This is one side wall and shoulder of the hood over a crawler's electronics, in sun, rain and dust. Take x rearward from the crawler's turning column, y outward from its centre line and z up from the deck. The wall runs from x −313 to 1,940. Cross walls at x 492 and 1,938 reach y 583 and z 578, with 88 mm corners. The deck takes M6 screws from below at y 562, x −260, 30, 560, 1,050, 1,240 and 1,900. A roof from x 488 rearward lands on top, with M5 screws at y 412, x 560, 1,000, 1,440 and 1,880. M8 lifting eyes at y 470, x 815 and 1,400 carry half of a hood of up to 100 kg. An 850 x 430 mm door, centred at x 1,055, z 250, laps its opening by 20 mm. Ahead of x 400 the wall must stay below z 320, to leave the column accessible. A flange 50 mm wide is welded inside the wall's front edge, and screwed to the front cover.

Foot, wall, shoulder and top edge are one sheet, so there is no seam where rain runs down. I use 2 mm DC01, laser-cut, with the foot bent and the shoulder rolled to 88 mm inside to lie on the cross walls. The wall's outside is then at y 585 and its top at z 580.

The foot turns 40 mm inward and carries clinch nuts for the deck's screws. The top runs in to y 372, under the roof's whole landing, with clinch nuts for the roof. Plain 9 mm holes take the lifting eyes.

The door opening is 810 x 390 mm, which leaves the 20 mm lap all round; its corners have a 15 mm radius. Around the column the wall is cut down to 300 mm at the front, 20 under the limit; its edge falls to about 274 at x 348 and is at 291 by x 400. A front end 411 mm high would be 91 over the limit, and a low corner at x 300 instead of x 411 would have the edge back at 387 by x 400. From its low point the edge sweeps up through a 90 mm radius to the roof's start.

I ask the front flange's designer to end it at z 290 instead of 400, with screws at z 120 and 250 and none at 375. The front cover's back must then lose its nut and hole at z 375, which would stand open to rain above the wall. The rim, a strip 24 mm wide that is welded inside along the cut edge, must be bent to the same line: from z 300 at the front toward x 411, z 272, and through the 90 mm radius up to x 488, z 488. The wall is powder coated with the welded hood.

CAD program (FreeCAD, mm):

```python
"""Far hood side."""

from math import sin, tan
import FreeCAD as App
import Part
from FreeCAD import Vector

DECK_EDGE = ((-505, 585), (-200, 585), (200, 731), (1780, 731), (2025, 585))
SHEET = 2
BEND_R = 2
BODY_Y, FOOT_W, FOOT_SCREW_Y = DECK_EDGE[0][1], 40, 562
COVER_X = (DECK_EDGE[0][0], -313)
HOOD_END = 1940
HOOD_H = 580
HOOD_R = 90
SHOULDER_IN = 372
HOOD_SCREW_XS = (-260, 30, 560, 1050, 1240, 1900)
NOTCH = ((COVER_X[1], 300), (411, 272), (488, 488))  # x and z of the cut-down edge, which stays below 320 ahead of x 400
NOTCH_R = 90
ROOF_H = 640
ROOF_SCREW_XS, ROOF_SCREW_Y = (560, 1000, 1440, 1880), 412
EYE_XS = (815, 1400)
EYE_Y = 470
SIDE_DOOR = (850, 430)
SIDE_DOOR_AT = (1055, 250)
DOOR_LAP = 20


def outline(corners):
    """A face through corners (x, y, z); (x, y, z, r) rounds that corner."""
    stops = []
    for before, corner, after in zip([corners[-1], *corners], corners, [*corners[1:], corners[0]]):
        at = Vector(*corner[:3])
        if len(corner) == 3:
            stops.append((at,))
            continue
        back = (Vector(*before[:3]) - at).normalize()
        ahead = (Vector(*after[:3]) - at).normalize()
        half = back.getAngle(ahead) / 2
        reach, crown = corner[3] / tan(half), corner[3] / sin(half) - corner[3]
        middle = at + (back + ahead).normalize() * crown
        stops.append((at + back * reach, middle, at + ahead * reach))
    edges = []
    for a, b in zip(stops, [*stops[1:], stops[0]]):
        if len(a) == 3:
            edges.append(Part.Arc(*a).toShape())
        if (a[-1] - b[0]).Length > 1e-6:
            edges.append(Part.makeLine(a[-1], b[0]))
    return Part.Face(Part.Wire(edges))


def holes(d, span, spots):
    return [Part.makeCylinder(d / 2, span[1] - span[0], Vector(x, y, span[0])) for x, y in spots]


CLEAR = {3: 3.4, 4: 4.5, 5: 5.5, 6: 6.6, 8: 9, 10: 11, 12: 13.5, 16: 17.5}
CLINCH_HOLE = {5: 6.4, 6: 8.7}

x0 = COVER_X[1]
side = outline([
    (x0, BODY_Y - FOOT_W, 0),
    (x0, BODY_Y, 0, BEND_R + SHEET),
    (x0, BODY_Y, HOOD_H, HOOD_R),
    (x0, SHOULDER_IN, HOOD_H),
    (x0, SHOULDER_IN, HOOD_H - SHEET),
    (x0, BODY_Y - SHEET, HOOD_H - SHEET, HOOD_R - SHEET),
    (x0, BODY_Y - SHEET, SHEET, BEND_R),
    (x0, BODY_Y - FOOT_W, SHEET),
]).extrude(Vector(HOOD_END - x0, 0, 0))

notch = outline([
    (NOTCH[0][0], 0, NOTCH[0][1]),
    (NOTCH[1][0], 0, NOTCH[1][1], NOTCH_R),
    (NOTCH[2][0], 0, NOTCH[2][1]),
    (NOTCH[2][0], 0, ROOF_H),
    (NOTCH[0][0], 0, ROOF_H),
])
door_x, door_z = SIDE_DOOR_AT
half_w, half_h = SIDE_DOOR[0] / 2 - DOOR_LAP, SIDE_DOOR[1] / 2 - DOOR_LAP
door = outline([
    (door_x - half_w, 0, door_z - half_h, 15),
    (door_x + half_w, 0, door_z - half_h, 15),
    (door_x + half_w, 0, door_z + half_h, 15),
    (door_x - half_w, 0, door_z + half_h, 15),
])
cuts = [face.extrude(Vector(0, BODY_Y + SHEET, 0)) for face in (notch, door)]
cuts += holes(CLINCH_HOLE[6], (0, SHEET), [(x, FOOT_SCREW_Y) for x in HOOD_SCREW_XS])
cuts += holes(CLINCH_HOLE[5], (HOOD_H - SHEET, HOOD_H), [(x, ROOF_SCREW_Y) for x in ROOF_SCREW_XS])
cuts += holes(CLEAR[8], (HOOD_H - SHEET, HOOD_H), [(x, EYE_Y) for x in EYE_XS])

result = side.cut(cuts)
Part.show(result)
```
